Two push rods behind a walking robot's shin tilt and roll its foot. They need a lever on top of the spring housing that stands in the ankle. Datum: the ankle's centre; x sideways, y back, z up.

- Housing: back face at y = 30 and top face at z = 44, with two barrels of 40 mm bore at x = ±24 and M6 threads at (±9, ±23.5).
- In each barrel a 28 mm spring presses up with as much as 0.88 kN. A bumper ring, 40 mm across and 8 mm thick, sits at the top round the spring's end.
- Rod ends: ball centres at (±52, 86.7, 15.3). Each has 22 mm wide spacers along x and an M8 screw.
- Each rod pushes or pulls 2.9 kN at most.
- The shin's fork arches overhead, 32 mm to front and back, with its underside at z = 72. The foot goes 20° toe down and rolls 20° at the same time.

Six a year, working indoors.

The part is a lid and a lever at once. A 12 mm plate closes both barrels. Recesses of 40 × 8 mm underneath hold the bumpers and leave 4 mm as a seat for the springs.

The rods attach far below the plate's top, so a 40 mm wide neck steps down behind the housing to two wings, 22 mm square, that end at x = ±41 against the spacers. At a wing's root the stress is 2.9 kN × 32 mm / 1,775 mm³ = 52 MPa.

With the toes down, the plate's rear swings up toward the fork. Its top is 3 mm lower from y = 38, and its corners 8 mm lower for when the foot rolls as well. That thins the plate where both rods bend it with 5.8 kN × 49 mm = 280 Nm. A rib 8 mm deep underneath makes up for it, and the stress there stays near 190 MPa. Rolling the foot is harder on it: one rod pushes while the other pulls, and they twist the plate with 2.9 kN × 104 mm = 300 Nm. Where it is narrowest, at y = 56, a core of 25 × 17 mm takes this with 300 Nm / 1,660 mm³ = 180 MPa in shear, which is as bad as 310 MPa in tension. This asks for 7075-T6, milled from a block.

The part in CadQuery (millimetres):

```python
"""Ankle lever. Closes the barrels, seats the springs and bumpers, and takes both push rods. Here z is measured from the floor, 200 below the ankle's centre"""

import math
import cadquery as cq

ANKLE_Z = 200
PITCH = {3: 0.5, 4: 0.7, 5: 0.8, 6: 1, 8: 1.25, 10: 1.5, 12: 1.75}  # ISO 261
CLEAR = {3: 3.4, 4: 4.5, 5: 5.5, 6: 6.6, 8: 9, 10: 11, 12: 13.5}  # ISO 273
CASE_T = 22
DRIVE_L = 41
ROD_X = 24
BARREL_D = 45
BARREL_BORE = 40
BARREL_Z1 = 244
BUMPER_T = 8
RIB_Y = 30
LEVER_T = 12
CRANK = 88
BALL_W = 22
ANKLE_LEVER_ANGLE = 10
BALL_Z = DRIVE_L - BALL_W / 2


def polar(r, angle, x=0, y=0):
    return x + r * math.cos(math.radians(angle)), y + r * math.sin(math.radians(angle))


def corners(x, y, x0=0, y0=0):
    return [(x0 + i * x, y0 + j * y) for i in (-1, 1) for j in (-1, 1)]


def hull(plane, *circles):
    """Draws the band round circles (u, v, radius), which are listed anticlockwise."""
    ways = []
    for (u0, v0, r0), (u1, v1, r1) in zip(circles, circles[1:] + circles[:1]):
        ways.append(math.degrees(math.atan2(v1 - v0, u1 - u0) - math.acos((r0 - r1) / math.hypot(u1 - u0, v1 - v0))))
    u, v, r = circles[0]
    band = plane.moveTo(*polar(r, ways[-1], u, v))
    for k, (u, v, r) in enumerate(circles):
        a, (u1, v1, r1) = ways[k - 1], circles[(k + 1) % len(circles)]
        sweep = (ways[k] - a) % 360
        band = band.threePointArc(polar(r, a + sweep / 2, u, v), polar(r, ways[k], u, v))
        band = band.lineTo(*polar(r1, ways[k], u1, v1))
    return band.close()


def both_sides(points):
    """Completes a half outline with its mirror image."""
    return points + [(-u, v) for u, v in points[::-1]]


ROD_SPOTS = [(-ROD_X, 0), (ROD_X, 0)]
LEVER_SCREWS = corners(9, RIB_Y - 6.5)
LEVER_Y, LEVER_Z = polar(CRANK, ANKLE_LEVER_ANGLE)
LEVER_X = CASE_T + BALL_Z - BALL_W / 2
LEVER_RELIEF, LEVER_RELIEF_H = [(50, 12), (10, 56), (30, 80), (50, 80)], 8

top, z, r, neck = BARREL_Z1 + LEVER_T, ANKLE_Z + LEVER_Z, 11, 20
half = [(LEVER_X, z - r), (LEVER_X, z + r), (neck, z + r), (neck, BARREL_Z1)]
rib = [(neck - 7, RIB_Y + 0.5), (neck - 7, LEVER_Y - r), (neck, LEVER_Y - r), (neck, LEVER_Y)]

plate = hull(
    cq.Workplane("XY", origin=(0, 0, BARREL_Z1)),
    (-ROD_X, 0, BARREL_D / 2),
    (*LEVER_SCREWS[0], 6.5),
    (*LEVER_SCREWS[2], 6.5),
    (ROD_X, 0, BARREL_D / 2),
    (neck - 6, LEVER_Y - r, 6),
    (6 - neck, LEVER_Y - r, 6),
).extrude(LEVER_T)

end = cq.Workplane("XY", origin=(0, LEVER_Y, BARREL_Z1)).box(2 * neck, 2 * r, LEVER_T, centered=(True, True, False))

crossbar = (
    cq.Workplane("XZ", origin=(0, LEVER_Y + r, 0))
    .polyline(both_sides(half))
    .close()
    .extrude(2 * r)
    .edges("|Y and (<X or >X)")
    .fillet(2)
    .edges(cq.selectors.BoxSelector((-neck - 1, LEVER_Y - 1, z + r - 1), (neck + 1, LEVER_Y + 1, z + r + 1)))
    .fillet(5.5)
)

stiffener = (
    cq.Workplane("XY", origin=(0, 0, BARREL_Z1 - 8))
    .polyline(both_sides(rib))
    .close()
    .extrude(8)
    .edges("|Z and <Y")
    .fillet(3)
    .edges(cq.selectors.BoxSelector((6 - neck, LEVER_Y - r - 1, BARREL_Z1 - 5), (neck - 6, LEVER_Y - r + 1, BARREL_Z1 - 3)))
    .fillet(5.5)
)

part = plate.union(end).union(crossbar).union(stiffener)

# clears the fork with the toes down
part = part.cut(
    cq.Workplane("XY", origin=(0, RIB_Y + 8, top - 3)).box(
        2 * (ROD_X + BARREL_D), LEVER_Y + r - RIB_Y - 8, 3, centered=(True, False, False)
    )
)

# and with the foot rolled as well
relief = (
    cq.Workplane("XY", origin=(0, 0, top - LEVER_RELIEF_H))
    .polyline(LEVER_RELIEF)
    .close()
    .extrude(LEVER_RELIEF_H)
    .edges("|Z and <X")
    .fillet(6)
)
part = part.cut(relief).cut(relief.mirror("YZ"))

part = part.cut(
    cq.Workplane("XY", origin=(0, 0, BARREL_Z1)).pushPoints(ROD_SPOTS).circle(BARREL_BORE / 2).extrude(BUMPER_T)
)
part = (
    part.copyWorkplane(cq.Workplane("XY", origin=(0, 0, top)))
    .pushPoints(LEVER_SCREWS)
    .hole(CLEAR[6], LEVER_T)
)

# Blind M8 threads, with the tap drill three pitches deeper
for plane, x in (("YZ", LEVER_X), ("ZY", -LEVER_X)):
    part = (
        part.copyWorkplane(cq.Workplane(plane, origin=(x, LEVER_Y, z)))
        .pushPoints([(0, 0)])
        .cboreHole(8 - PITCH[8], 8, 15, 15 + 3 * PITCH[8])
    )

result = part
```
